Every powered joint of an exoskeleton has a motor beside it, a belt and a hollow gear. This piece holds them in line; 120 a year. Datum: joint axis on the mounting face, z into the drive, motor axis at x 150.
- Gear: 90 mm case, z 5 to 24, twelve M3 at radius 41. Its 70 mm output leaves through z 0, with a 76 × 4 seal.
- Bridge and pulleys above the gear, to z 40.5; 9 mm belt.
- Motor: 60 mm spigot from z 41, 80 mm shoulder at z 44, four M3 at radius 35, 45°.
- Brake: 56 mm, z 14 to 28, three M3 at radius 24.5.
- Boards: 64 × 76 at x 83, z 8, M3 on 54 × 66; 22 × 35 at x 150, z 7, M3 at y ±13.
- Link, about x 150: M5 on 44 × 32, 4 mm dowels at y ±23.5.
- Stop: twelve M3 at radius 43, from 15°.
- 7 mm cable enters at x 108.
- Cover: four M3 from the sides.
- Torque: 52 N m, 100 peak.

Belt and gear only run well if the two axes are parallel and the right distance apart. So the housing is one block of 6061-T6, milled with all seats bored in one set-up. A casting would need the same boring.

The outline is two arcs, radius 49 and 43, joined by flats. Around the 90 mm gear seat that leaves a 4 mm wall; above the seat it is 3.5. The band is 44 high, so the pulleys end 3.5 mm below the rim and the motor's shoulder sits on it.

The floor is 5 mm under the gear and 14 mm under the motor. The thick part takes the M5 threads and the dowels. At 100 N m the dowels, 47 mm apart, would each see 2.1 kN if the screws' friction did nothing.

Both boards lie in pockets sunk into this floor, the larger one on ledges at its corners. Most inside corners have a radius of 5.5 or 6, for a 10 mm cutter. The cable hole is 13 mm, for a bush.

CAD program (CadQuery, mm):

```python
"""Drive housing."""

import math
import cadquery as cq


def circle_of(count, radius, start=0, x=0):
    return [polar(radius, start + 360 * k / count, x) for k in range(count)]


def polar(radius, angle, x=0):
    return (x + radius * math.cos(math.radians(angle)), radius * math.sin(math.radians(angle)))


def corners(long, wide, x=0, y=0):
    return [(x + a * long / 2, y + b * wide / 2) for a, b in ((1, 1), (-1, 1), (-1, -1), (1, -1))]


CLEAR = {3: 3.4, 4: 4.5, 5: 5.5, 6: 6.6, 8: 9}  # clearance drills, ISO 273 medium
SINK = {3: 6.8, 5: 11.3}  # countersinks for ISO 10642
PIN_GRIP = 0.02  # the undersize reamer for a pressed m6 dowel
LEAD = 0.5  # lead-in chamfer
CENTRES, OUTPUT_R, MOTOR_R, BAND, WALL, FLOOR = 150, 49, 43, 44, 3.5, 5
TAPER = math.degrees(math.asin((OUTPUT_R - MOTOR_R) / CENTRES))
COVER_SCREWS_ALONG = (62, 100)
COVER_SCREW_Z = 37.5
CAN_SCREWS = circle_of(4, 35, 45)
CAN_THREAD = 13
DECK_LEVEL, POCKET_R, BAY_END, MOTOR_BAY, BELT_WAY, CAN_SEAT_Z = 14, 5.5, 119, (72, 34), 39, 40
GEAR_D = 90
SEAL_D = 76
GEAR_SCREWS = circle_of(12, 41)
BOARD_X = 83
BOARD = (64, 76)
BOARD_Z = 8
BOARD_SCREWS, BOARD_BAY, BOARD_LEDGE = corners(54, 66), (BOARD[0] + 3, BOARD[1] + 3), 11
ENTRY_X = 108
ENTRY_D = 13
SENSOR_BAY_D = 40
SENSOR_Z = 7
SENSOR_SCREWS = ((0, 13), (0, -13))
SENSOR_WAY = 16
BRAKE_SCREWS = circle_of(3, 24.5)
MOUNT_SCREWS = corners(44, 32)
MOUNT_DOWELS = ((0, 23.5), (0, -23.5))
DOWEL_D = 4
STATOR_D = 60
STOP_R = 43
STOP_HOLE_ANGLES = range(15, 360, 30)
STOP_HOLES = [polar(STOP_R, a) for a in STOP_HOLE_ANGLES]


def moved(points, x=0, y=0):
    return [(a + x, b + y) for a, b in points]


def holes(points, d, low, high):
    return cq.Workplane("XY", origin=(0, 0, low)).pushPoints(points).circle(d / 2).extrude(high - low)


def pocket(long, wide, low, high, r, x=0, y=0):
    return (
        cq.Workplane("XY")
        .box(long, wide, high - low, centered=(True, True, False))
        .edges("|Z")
        .fillet(r)
        .translate((x, y, low))
    )


def drive_outline(inset, z):
    big, small, angle = OUTPUT_R - inset, MOTOR_R - inset, 90 - TAPER
    return (
        cq.Workplane("XY", origin=(0, 0, z))
        .moveTo(*polar(big, angle))
        .threePointArc((-big, 0), polar(big, -angle))
        .lineTo(*polar(small, -angle, CENTRES))
        .threePointArc((CENTRES + small, 0), polar(small, angle, CENTRES))
        .close()
    )


def flank(side):
    """The flat flank of the drive at the height of the cover screws, x running along it."""
    out, run = polar(1, side * (90 - TAPER)), polar(1, -side * TAPER)
    return cq.Plane(
        origin=(out[0] * OUTPUT_R, out[1] * OUTPUT_R, COVER_SCREW_Z),
        xDir=(run[0], run[1], 0),
        normal=(out[0], out[1], 0),
    )


bay = (
    drive_outline(WALL, DECK_LEVEL)
    .extrude(BAND - DECK_LEVEL)
    .cut(cq.Workplane("XY").box(CENTRES, CENTRES, BAND, centered=(False, True, False)).translate((BAY_END, 0, 0)))
    .edges("|Z and >X")
    .fillet(POCKET_R)
)
long, wide = BOARD_BAY
part = (
    drive_outline(0, 0)
    .extrude(BAND)
    .cut(bay)
    .cut(holes([(0, 0)], GEAR_D, FLOOR, DECK_LEVEL))
    .cut(holes([(0, 0)], SEAL_D, 0, FLOOR))
    .cut(cq.Workplane(obj=cq.Solid.makeCone(SEAL_D / 2 + LEAD, SEAL_D / 2, LEAD)))
    .cut(pocket(long, wide, BOARD_Z, DECK_LEVEL, POCKET_R + 0.5, BOARD_X))
    .cut(pocket(long, wide - 2 * BOARD_LEDGE, FLOOR, BOARD_Z, POCKET_R, BOARD_X))
    .cut(pocket(long - 2 * BOARD_LEDGE, wide, FLOOR, BOARD_Z, POCKET_R, BOARD_X))
    .cut(holes([(CENTRES, 0)], STATOR_D - 0.5, DECK_LEVEL, BAND))
    .cut(holes([(CENTRES, 0)], STATOR_D, CAN_SEAT_Z, BAND))
    .cut(pocket(MOTOR_BAY[0] + 10, MOTOR_BAY[1], DECK_LEVEL, BAND, POCKET_R + 0.5, CENTRES - 5))
    .cut(pocket(40, BELT_WAY, DECK_LEVEL, BAND, POCKET_R + 0.5, BAY_END + 5))
    .cut(pocket(MOTOR_BAY[1], MOTOR_BAY[0], DECK_LEVEL, BAND, POCKET_R + 0.5, CENTRES))
    .cut(holes([(CENTRES, 0)], SENSOR_BAY_D, SENSOR_Z, DECK_LEVEL))
    .cut(pocket(62, SENSOR_WAY, FLOOR, DECK_LEVEL, POCKET_R, CENTRES - 17))
    .cut(holes([(ENTRY_X, 0)], ENTRY_D, 0, FLOOR))
    .cut(holes(GEAR_SCREWS, 3, 0, FLOOR))
    .cut(holes(STOP_HOLES, 3, 0, FLOOR))
    .cut(holes(moved(BOARD_SCREWS, BOARD_X) + moved(SENSOR_SCREWS + tuple(BRAKE_SCREWS), CENTRES), 3, 0, DECK_LEVEL))
    .cut(holes(moved(MOUNT_SCREWS, CENTRES), 5, 0, DECK_LEVEL))
    .cut(holes(moved(MOUNT_DOWELS, CENTRES), DOWEL_D - PIN_GRIP, 0, DECK_LEVEL))
    .cut(holes(moved(CAN_SCREWS, CENTRES), 3, BAND - CAN_THREAD, BAND))
)
for side in (1, -1):
    part = (
        part.copyWorkplane(cq.Workplane(flank(side)))
        .pushPoints([(along, 0) for along in COVER_SCREWS_ALONG])
        .cskHole(CLEAR[3], SINK[3], 90, depth=2 * WALL)
    )

result = part
```
